A support ring for funnels is held on an upright laboratory rod by this part. The user slides it, swings it and locks it by hand.

- Upright: 12 to 12.7 mm. The part must go on and off from the side, without clearing the rod's top.
- Ring stem: 5.5 mm steel wire, knurled where it enters the part, with a 0.5 mm end chamfer, square to the rod and in line with its axis. With a 12 mm rod, its end lies 11.2 mm from that axis.
- Locking screw: M6, 33 mm from tip to knob, tightened to 1 N·m (800 N) and at most 1.2 N·m (1000 N).
- Load: 10 N down, at worst 154 mm from the rod's axis. The ring must stay level.
- 5 to 60 °C, wiped with water and ethanol.
- 60,000 a year are needed.

An open hook goes on from the side. At 60,000 a year it is a zinc die casting, parted at mid-height so that the hook draws along the rod.

The rod seats in a 90° V opposite the screw, and the mouth between lip and screw collar is 16 mm. The middle 6 mm of the V has no draft. At 800 N of thrust this land resists 800 × 3 = 2400 N·mm of tilt, against 10 × 154 = 1540 N·mm from the ring.

The screw tries to spread the hook. The wall is 3 mm, backed by a 6.5 mm rib that is deepest behind the rod. The collar gives the M6 thread 11 mm.

Behind the V is a 13 mm socket, drilled 10 mm deep at 5.4 mm. The 5.5 mm stem is pressed in to its floor, which sets the ring's reach, and an 8 mm countersink guides it.

CAD program (CadQuery, mm):

```python
"""Ring boss."""

from math import atan2, cos, hypot, radians, sin, sqrt, tan
import cadquery as cq

draft = 1
rod_d = 12
hook_wall = 3
hook_r = 10
lip = 7.5
band_end_w = 8
rib_x = 15
seat_r, land_w = 1.5, 6  # the V is used as cast: its middle is a land without draft, which sets the rod square
collar_d, collar_from, collar_to = 13.5, 23.5, 34.5
boss_flank, boss_w, boss_rib, boss_rib_t, boss_rib_from = 7, 20, 19, 6.5, -10
socket_d, socket_len, socket_depth, socket_mouth_d, drill_point = 13, 13, 10, 8, 118
rod_apex = -rod_d / sqrt(2)
screw_d = 6
wire_d = 5.5
stem_fit = 0.1


def polar(center, r, angle):
    """The point at a distance and an angle from a center."""
    return (center[0] + r * cos(radians(angle)), center[1] + r * sin(radians(angle)))


def hook_strip(flank, near, far, z=0):
    """What lies between near and far behind a hook's inner face: the lip, the V, and the back round to the collar."""
    floor_x, floor_y = (flank + hook_r) / sqrt(2), (flank - hook_r) / sqrt(2) + hook_r
    back_r = ((collar_from - floor_x) ** 2 + (floor_y - screw_d / 2 + 0.5) ** 2) / (2 * floor_y - screw_d + 1)
    bend_center, back_center = (floor_x, floor_y - hook_r), (floor_x, floor_y - back_r)
    sides = []
    for out in (near, far):
        apex = (-out * sqrt(2), 0)
        sides.append((
            polar(apex, lip * sqrt(2) - near + out, -45),
            polar(apex, seat_r, -45),
            (apex[0] + seat_r * (sqrt(2) - 1), 0),
            polar(apex, seat_r, 45),
            polar(apex, flank + out, 45),
            polar(bend_center, hook_r + out, 112.5),
            polar(bend_center, hook_r + out, 90),
            polar(back_center, back_r + out, 90 - 56 / 2),
            polar(back_center, back_r + out, 90 - 56),
        ))
    a, b = sides
    return (
        cq.Workplane("XY", origin=(0, 0, z))
        .moveTo(*a[0])
        .lineTo(*a[1])
        .threePointArc(a[2], a[3])
        .lineTo(*a[4])
        .threePointArc(a[5], a[6])
        .threePointArc(a[7], a[8])
        .lineTo(*b[8])
        .threePointArc(b[7], b[6])
        .threePointArc(b[5], b[4])
        .lineTo(*b[3])
        .threePointArc(b[2], b[1])
        .lineTo(*b[0])
        .close()
    )


def hook(flank, width, rib, rib_t, rib_from):
    """A ribbed hook along x: the V's apex is at the origin and faces the screw's collar."""
    relief = (width - land_w) / 2 * tan(radians(draft))
    sections = [
        hook_strip(flank, 0, hook_wall, land_w / 2).val(),
        hook_strip(flank, relief, hook_wall - relief, width / 2).val(),
    ]
    side = cq.Workplane(obj=cq.Solid.makeLoft(sections, True))
    band = hook_strip(flank, 0, hook_wall, -land_w / 2).extrude(land_w).union(side).union(side.mirror("XY"))

    # the band narrows toward the collar
    start_w, end_w = width / 2 + 0.5, band_end_w / 2
    dx, dy = collar_to - lip, end_w - start_w
    arc_r = 6 * width
    sagitta = arc_r - sqrt(arc_r**2 - (hypot(dx, dy) / 2) ** 2)
    mid_x, mid_w = polar(((lip + collar_to) / 2, (start_w + end_w) / 2), sagitta, 90 + atan2(dy, dx) / radians(1))
    outline = (
        cq.Workplane("XZ", origin=(0, rib, 0))
        .moveTo(lip, start_w)
        .threePointArc((mid_x, mid_w), (collar_to, end_w))
        .lineTo(collar_to, -end_w)
        .threePointArc((mid_x, -mid_w), (lip, -start_w))
        .lineTo(-lip, -width)
        .lineTo(-lip, width)
        .close()
        .extrude(2 * rib)
    )
    band = band.intersect(outline)

    fin = (
        cq.Workplane("XY", origin=(0, 0, -rib_t / 2))
        .moveTo(rib_from, 0)
        .threePointArc((rib_x, rib), (collar_to - 0.5, 4))
        .lineTo(4, 4)
        .lineTo(0, 0)
        .close()
        .extrude(rib_t)
        .edges("%CIRCLE")
        .fillet(rib_t / 2 - 1)
        .cut(hook_strip(flank, -4, hook_wall / 2, -rib_t).extrude(2 * rib_t))
    )

    # the root of the fin, along the back of the band
    body = (
        band.union(fin)
        .edges()
        .filter(
            lambda edge: edge.Length() > 1
            and abs(abs(edge.Center().z) - rib_t / 2) < 0.01
            and edge.Center().x < collar_from
            and 0.1 < edge.Center().y < hook_r
        )
        .fillet(0.8)
    )

    collar = (
        cq.Workplane("XY")
        .polyline([(collar_from - 0.5, 0), (collar_to, 0), (collar_to, collar_d / 2), (collar_from, collar_d / 2)])
        .close()
        .revolve(360, (0, 0, 0), (1, 0, 0))
        .faces("%CYLINDER")
        .edges("%CIRCLE")
        .fillet(0.8)
    )
    return body.union(collar)


def collar_bore():
    """The M6 hole through the collar."""
    return (
        cq.Workplane("YZ", origin=(collar_to, 0, 0))
        .circle(screw_d / 2)
        .extrude(-(collar_to - collar_from + 2))
    )


def ring_boss_casting():
    socket = (
        cq.Workplane("XY")
        .polyline([(-socket_len, 0), (-1, 0), (socket_d / 2 - 1, socket_d / 2), (-socket_len, socket_d / 2)])
        .close()
        .revolve(360, (0, 0, 0), (1, 0, 0))
        .faces("<X")
        .edges()
        .fillet(0.8)
    )
    vee = (
        cq.Workplane("XY", origin=(0, 0, -socket_d))
        .polyline([(-1.5, 0), (lip, -lip - 1.5), (lip, lip + 1.5)])
        .close()
        .extrude(2 * socket_d)
    )
    return socket.cut(vee).union(hook(boss_flank, boss_w, boss_rib, boss_rib_t, boss_rib_from))


r, mouth = (wire_d - stem_fit) / 2, socket_mouth_d / 2
stem_hole = (
    cq.Workplane("XY", origin=(-socket_len, 0, 0))
    .polyline([
        (0, 0),
        (socket_depth + r / tan(radians(drill_point / 2)), 0),
        (socket_depth, r),
        (mouth - r, r),
        (0, mouth),
    ])
    .close()
    .revolve(360, (0, 0, 0), (1, 0, 0))
)

result = (
    ring_boss_casting()
    .cut(collar_bore())
    .cut(stem_hole)
    .rotate((0, 0, 0), (0, 0, 1), 90)
    .translate((0, rod_apex, 0))
)
```
